Inside a cyclone's barrel, dusty air circles below and a fan works above. A partition must separate the two, so that air rises only through a central tube. The datum is the partition's upper face, on the barrel's axis.

- Barrel: rolled sheet, 497 mm inside, not perfectly round. The partition goes in from the top and is fixed for good.
- The inlet opening's upper edge is 24 mm below the datum; the outlet opening's lower edge is 3.5 mm above it.
- The central tube, 252 mm outside, hangs through the partition from a flange 304 mm across. Above the flange it narrows to 206 mm outside, and it weighs about 3 kg. Four M6 bolts on a 280 mm circle hold it, tightened from above only.
- Before tightening, the tube is shifted by up to 1.5 mm any way to line it up with the fan.
- Pressure is up to 1,700 Pa higher above than below.
- Yearly need: 2,000.

A flat ring of 1.5 mm DC01 does this job. It is laser-cut, welded into the barrel and powder-coated with it.

A disc cut to the barrel's full 497 mm would jam in a shell that isn't quite round. The ring is therefore 496 mm across, with 0.5 mm of play a side, and three small pips on its edge reach out to the wall. They centre it, and the barrel can give between them.

The bore is 256 mm. Round the 252 mm tube that leaves 2 mm, more than the 1.5 mm by which the tube is shifted. The tube's flange covers this gap.

Four 8 mm holes on the 280 mm circle take M6 weld nuts on the underside, so the bolts need no hand below.

The pressure also bears down on the tube's taper, and the tube's 3 kg hang on the ring. The load on the ring is therefore at most 1,700 Pa x π x (0.2485² - 0.103²) + 29 N = 302 N, spread round a rim 1.56 m long.

CAD program (OpenSCAD, mm):

```openscad
// Divider. Its underside lies on z = 0; the datum, its upper face, is at z = 1.5.

$fn = 360;

BARREL_R = 250;
SHEET = 1.5;
NEST_PLAY = 0.5;  // a side, between ring and barrel
DIVIDER_T = SHEET;
DIVIDER_PIPS = 3;  // centre it in the barrel, which gives between them
DIVIDER_PIP_R = 5;
VORTEX_D = 252;
VORTEX_CIRCLE = 280;
WELD_HOLE = 8;  // M6

bore = BARREL_R - SHEET;

module ring(outside, bore) {
    difference() {
        circle(d = outside);
        circle(d = bore);
    }
}

module divider() {
    linear_extrude(DIVIDER_T)
        difference() {
            union() {
                ring(2 * (bore - NEST_PLAY), VORTEX_D + 4);
                for (i = [0 : DIVIDER_PIPS - 1])
                    rotate(i * 360 / DIVIDER_PIPS)
                        translate([bore - DIVIDER_PIP_R, 0])
                            circle(DIVIDER_PIP_R);
            }
            for (a = [45 : 90 : 315])
                rotate(a)
                    translate([VORTEX_CIRCLE / 2, 0])
                        circle(d = WELD_HOLE);
        }
}

divider();
```
